Needed: 30,000 a year of the upper half of a drone's left rear arm, which carries a motor lifting 3.2 N and folds 122° forward from 27° behind square. With the middle of the motor's seat as datum, the motor's foot stands 3 mm down on three M2 screws on a 16 mm circle, round a 10 mm spigot that reaches 4 mm down, and the foot of the hinge barrel, 12.4 mm across and 10 mm high, lies 79 mm inboard, 6 mm ahead and 11.5 mm down, its axis leaning 10° toward the nose; this part holds the barrel's top and a 3 mm pin with a 5.4 mm head, a cover holds its underside with 1.7 mm screws 17 and 42 mm inboard, and a cam flange under the barrel needs a 1.7 mm screw 11.5 mm from the axis, 30° rearward of the arm's line. The motor's three 1.1 mm wires and a lamp's two of 0.5 mm run inside the arm and out past the back of the barrel. The body stops the open arm 6.5 mm outboard of the axis and the folded one by a tooth beside the barrel's top, 6.2 mm inboard of the axis; moulds have no slanted slides.

The hinge lies low, but this half must reach over the barrel and still carry 3.2 N x 79 mm = 0.25 N m. So its side walls take nearly the arm's full depth: 15.4 mm at the hinge end and 10.6 mm at 21 mm from the motor's middle, with 1.3 mm walls. The neck from there to the motor's cup is at most 5.3 mm deep, but carries only 3.2 N x 21 mm = 0.07 N m. It is moulded in glass-filled nylon.

A 3.5 mm lug, square to the leaning axis, covers the barrel. Its top is cut level just under the arm's, so that it thins to between 2.6 and 1.7 mm where it meets the arm. The pin's head sinks into it and bears on 2.3 mm of material. The lug's front is flat, which gives the folded stop a face to meet. The arm's upright end face is the open stop. A wall 2 mm thick inside the arm's end backs the lug.

A long boss beside the hinge takes the flange's screw, so the cam is tied to this half and not only to the cover.

The mould opens upright. The leaning pin hole and the flange screw's hole are therefore drilled, and the seat of the pin's head flares by 11° so that it releases. The sunk panel in the front wall, 0.3 mm deep, needs a level slide.

CAD program (build123d, mm):

```python
"""Left rear arm."""

import math
from build123d import *

WALL = 1.2
DRAFT = 1.0
RIB_DRAFT = 0.7
SHUT_DRAFT = 3.5
BOSS = 3.8
PILOT = 1.35
FRONT_LEAN = 6
REAR_ARM = 79
REAR_SWEEP = 27
REAR_LEAN, REAR_OFFSET = 10, 6  # the rear hinge leans toward the nose, which drops its motor under the front arm, and stands ahead of its arm's middle
LEAN_DRAFT = REAR_LEAN + DRAFT  # on pockets that lie askew to their mould's pull by that lean
REAR_HINGE_Z = -11.5
BARREL_R = 6.2
BARREL_H = 10
LUG_T, LUG_GAP = 3.5, 0.3
PIN_D = 3
PIN_HEAD = 5.4
PIN_SEAT = 12.3
FLANGE_PILOT = 7.5
EAR = 11.5
REAR_EAR_ANGLE = 30
LUG_FLAT, LUG_SPREAD = 5.6, 20  # a rear lug: the length of its flat front; degrees by which its back spreads toward the arm
CUP_R, CUP_SEAM, CUP_FLOOR = 13.2, -4, (-4.5, -3)
REAR_UPPER = [(-72.5, 6.5, -13, 2.4), (-21, 6.1, -8.8, 1.8)]
REAR_LOWER = [(-72.5, 6.5, -13, -15.3), (-21, 6.1, -8.8, -11)]
REAR_NECK_UPPER = [(-21.5, 5.9, -4, 1.3), (-14.5, 6.3, -4, 0.5), (-11.5, 7.4, -4, 0.1), (-8, 9.2, -4, -0.2)]
REAR_NECK_LOWER = [(-21, 5.9, -4, -10.8), (-14.5, 6.3, -4, -10.8), (-11.5, 7.4, -4, -10.8), (-8, 9.2, -4, -10.8)]
REAR_ARM_SCREWS = (-42, -17)
COVER_PAD = 2.8
ARM_WINDOW = (-27, 7.6, 4.4)  # x of its middle, length, height
TUBE_D = 10
BASE_CIRCLE = 16
CUT = Mode.SUBTRACT
LOW = (Align.CENTER, Align.CENTER, Align.MIN)
ACROSS = Plane.YZ  # outlines in y and z, heights along x
AHEAD = Plane.XZ  # outlines in x and z, heights along -y
KNUCKLE = Plane(Rot(REAR_LEAN, 0, 0))  # square to the rear hinge's axis, in its bracket
REAR_STUB_ON_ARM = Location((-REAR_ARM, -REAR_OFFSET, REAR_HINGE_Z), (0, 0, -REAR_SWEEP))  # upright, x square to the body
REAR_HINGE_ON_ARM = REAR_STUB_ON_ARM * KNUCKLE.location * Rot(0, 0, REAR_SWEEP)  # x along the arm


def tan(degrees):
    return math.tan(math.radians(degrees))


def polar(radius, degrees):
    return radius * math.cos(math.radians(degrees)), radius * math.sin(math.radians(degrees))


def between(rows, x, column=1):
    """A column of a table, on the straight line between the rows on each side of x."""
    a, b = next(((a, b) for a, b in zip(rows, rows[1:]) if (a[0] - x) * (b[0] - x) <= 0), rows[:2] if abs(x - rows[0][0]) < abs(x - rows[-1][0]) else rows[-2:])
    return a[column] + (b[column] - a[column]) * (x - a[0]) / (b[0] - a[0])


def whole(half):
    """A symmetric outline from its right half."""
    return [*half, *((-p[0], *p[1:]) for p in half[::-1] if p[0])]


def rectangle(x0, x1, y0, y1):
    return [(x0, y0), (x1, y0), (x1, y1), (x0, y1)]


def outline(points, radius=0.0, plane=Plane.XY):
    """A closed outline on a plane. Its corners are rounded by radius, or by a point's third number."""
    at, corners = [plane.from_local_coords(p[:2]) for p in points], []
    for a, p, b, given in zip([at[-1], *at], at, [*at[1:], at[0]], points):
        r, u, v = given[2] if len(given) > 2 else radius, (a - p).normalized(), (b - p).normalized()
        half = math.radians(u.get_angle(v)) / 2
        corners.append((p + u * (r / math.tan(half)), p + (u + v).normalized() * (r / math.sin(half) - r), p + v * (r / math.tan(half))) if r else (p,))
    edges = []
    for corner, following in zip(corners, [*corners[1:], corners[0]]):
        edges += [Edge.make_three_point_arc(*corner)] if len(corner) > 1 else []
        edges += [Edge.make_line(corner[-1], following[0])] if (corner[-1] - following[0]).length > 1e-6 else []
    return Wire(edges)


def prism(points, z0, z1, radius=0.0, plane=Plane.XY, draft=DRAFT, mode=Mode.ADD, twin=False, end_radius=0.0):
    """Extrudes an outline from z0 to z1 in the part being built, narrowing by its draft. twin: also on the other side of x = 0."""
    way = plane.z_dir * math.copysign(1, z1 - z0)
    solid = extrude(Face(outline(points, radius, plane.offset(z0))), abs(z1 - z0), way, taper=draft, mode=Mode.PRIVATE)
    if end_radius:
        solid = solid.solid().fillet(end_radius, solid.faces().sort_by(Axis((0, 0, 0), way))[-1].edges())
    add([solid, solid.mirror(Plane.YZ)] if twin else solid, mode=mode)


def block(x0, x1, y0, y1, z0, z1, **how):
    prism(rectangle(x0, x1, y0, y1), z0, z1, **how)


def posts(places, d, z0, z1, plane=Plane.XY, draft=RIB_DRAFT, mode=Mode.ADD):
    """Round bosses or cored holes in the part being built, d across at z0 and narrowing toward z1."""
    with Locations(*[plane.location * Location((p[0], p[1], z0), (0 if z1 > z0 else 180, 0, 0)) for p in places]):
        if draft:
            Cone(d / 2, d / 2 - abs(z1 - z0) * tan(draft), abs(z1 - z0), align=LOW, mode=mode)
        else:
            Cylinder(d / 2, abs(z1 - z0), align=LOW, mode=mode)


def holes(places, d, z0, z1, plane=Plane.XY, draft=0.0):
    posts(places, d, z0, z1, plane, draft, CUT)


def beam(rows, wall=0.0, bevel=1.8, past=(0.0, 0.0)):
    """Half an arm, from its seam to its top or bottom, with bevelled corners; with wall, the channel in it, which runs past its ends."""
    rings = []
    for k, (x, half, seam, far) in enumerate(rows):
        way = math.copysign(1, far - seam)
        a, b = rows[max(k - 1, 0)], rows[min(k + 1, len(rows) - 1)]
        x += past[1] * (k == len(rows) - 1) - past[0] * (k == 0)
        far = between(rows, x, 3) - way * wall * math.hypot(1, (b[3] - a[3]) / (b[0] - a[0]))
        seam = between(rows, x, 2) - way * 1.5 * bool(wall)
        lean, corner = abs(far - seam) * tan(DRAFT), bevel - 0.5 * wall
        side = [(half - wall, seam, 0), (half - wall - lean, far - way * corner, 0.8 * corner), (half - wall - lean - corner, far, 0.8 * corner)]
        rings.append(outline(whole(side), plane=ACROSS.offset(x)))
    return Solid.make_loft(rings, ruled=True)


MOTOR_SCREWS = [polar(BASE_CIRCLE / 2, a) for a in (0, 120, 240)]


def motor_seat():
    """The cup's pocket and floor, with the ways for the motor's screws, spigot and leads."""
    posts([(0, 0)], 2 * (CUP_R - WALL) - 1, CUP_SEAM + 0.1, CUP_FLOOR[0], draft=0)
    holes([(0, 0)], 2 * (CUP_R - WALL), 0, CUP_FLOOR[1], draft=FRONT_LEAN + DRAFT)
    holes([(0, 0)], 2 * CUP_R + 0.2, 0, 3)
    holes([(0, 0)], TUBE_D + 0.1, -6, 0)
    holes(MOTOR_SCREWS, 2.3, -6, 0)
    block(-10.4, -6.4, -3, 3, -6, -2, radius=1.2, draft=0, mode=CUT)


def screw_seat(rows, x, lean=0):
    """Where a boss of an arm meets the pad in its cover."""
    return Plane(Location((x, 0, between(rows, x, 3) + COVER_PAD), (0, lean, 0)))


REAR_SEATS = [screw_seat(rows, x) for rows, x in zip((REAR_LOWER, REAR_NECK_LOWER), REAR_ARM_SCREWS)]


def arm_boss(rows, seat):
    """A boss that hangs in an arm."""
    high = between(rows, seat.origin.X + 12 * seat.z_dir.X, 3) - WALL / 2 - seat.origin.Z
    posts([(0, 0)], BOSS, 0, high, seat, -RIB_DRAFT)
    holes([(0, 0)], PILOT, 0, 7.5, seat)


REAR_LUG, REAR_EAR = Plane(REAR_HINGE_ON_ARM), polar(EAR, REAR_EAR_ANGLE)
REAR_STEP = Plane((REAR_UPPER[1][0], 0, CUP_SEAM), x_dir=(0, 1, 0), z_dir=(1, 0, -tan(SHUT_DRAFT)))  # where the seam of arm and cover steps up to the cup's


def rear_lug(level, way):
    """A plate that lies square to the rear hinge's axis and has upright sides; from a level of the barrel upward, or downward if way is -1."""
    face = REAR_LUG.offset(level)
    end, front = REAR_UPPER[0][0] + 0.3 - face.origin.X, -REAR_UPPER[0][1] - face.origin.Y
    rings = []
    for high in (0, LUG_T / face.z_dir.Z):
        less = high * tan(DRAFT)
        r = BARREL_R - less
        back = r * tan(45 - LUG_SPREAD / 2)
        points = [(-r, -r, r - 0.05), (LUG_FLAT - less, -r), (end - less, front + 2), (end - less, back + (end + r) * tan(LUG_SPREAD)), (-r, back, r - 0.05)]
        rings.append(outline(points, plane=Plane(Pos(0, 0, way * high) * face.location)))
    return Solid.make_loft(rings, ruled=True)


def make_right_rear_arm():
    (x, long, _), (end, half, _, top) = ARM_WINDOW, REAR_UPPER[0]
    back = Plane((end, 0, top), x_dir=(1, 0, between(REAR_UPPER, end + 1, 3) - top), z_dir=(top - between(REAR_UPPER, end + 1, 3), 0, 1))
    with BuildPart() as lug:
        add(rear_lug(BARREL_H, 1))
        split(bisect_by=Plane.XY.offset(top - 0.3), keep=Keep.BOTTOM)
    with BuildPart() as boss:  # takes the flange's screw
        posts([tuple(REAR_LUG.from_local_coords((*REAR_EAR, 3)))[:2]], BOSS + 0.7, REAR_HINGE_Z, top - WALL / 2, draft=-RIB_DRAFT)
        split(bisect_by=REAR_LUG.offset(-LUG_GAP), keep=Keep.TOP)
        holes([REAR_EAR], PILOT, -LUG_GAP, FLANGE_PILOT - LUG_GAP, REAR_LUG)
    with BuildPart() as arm:
        add(beam(REAR_UPPER))
        split(bisect_by=REAR_STEP, keep=Keep.BOTTOM)
        add(beam(REAR_NECK_UPPER))
        posts([(0, 0)], 2 * CUP_R, CUP_SEAM, 0, draft=DRAFT)
        add([beam(REAR_UPPER, WALL + 0.1, past=(0.5, -WALL)), beam(REAR_NECK_UPPER[:2], WALL + 0.1, past=(1, 1.3))], mode=CUT)
        block(-23, -20, -4.8, 4.8, -12, -0.6, mode=CUT)
        add(lug.part)
        prism(whole([(half - 1, REAR_HINGE_Z + BARREL_H), (half - 1, 0), (half - 2.6, top - 0.8)]), end, end + 2, plane=ACROSS, draft=0)  # backs the lug
        motor_seat()
        add(boss.part)
        arm_boss(REAR_UPPER, REAR_SEATS[0])
        arm_boss(REAR_NECK_UPPER, REAR_SEATS[1])
        holes([(0, 0)], PIN_D + 0.1, BARREL_H - 0.1, PIN_SEAT, REAR_LUG)
        holes([(0, 0)], PIN_HEAD + 0.4, PIN_SEAT, BARREL_H + LUG_T + 1, REAR_LUG, -LEAN_DRAFT)
        block(x - long / 2, x + long / 2, -8, -4, 7, 5.75, radius=0.5, plane=AHEAD, draft=3, mode=CUT)  # the sunk panel in front
        block(8, 46, -3.2, 3.2, 1, -0.2, radius=1, plane=back, draft=3, mode=CUT)  # and the one on top
    return arm.part


piece = make_right_rear_arm()

with BuildPart() as other:
    add(piece.mirror(Plane.XZ))

result = other.part
```
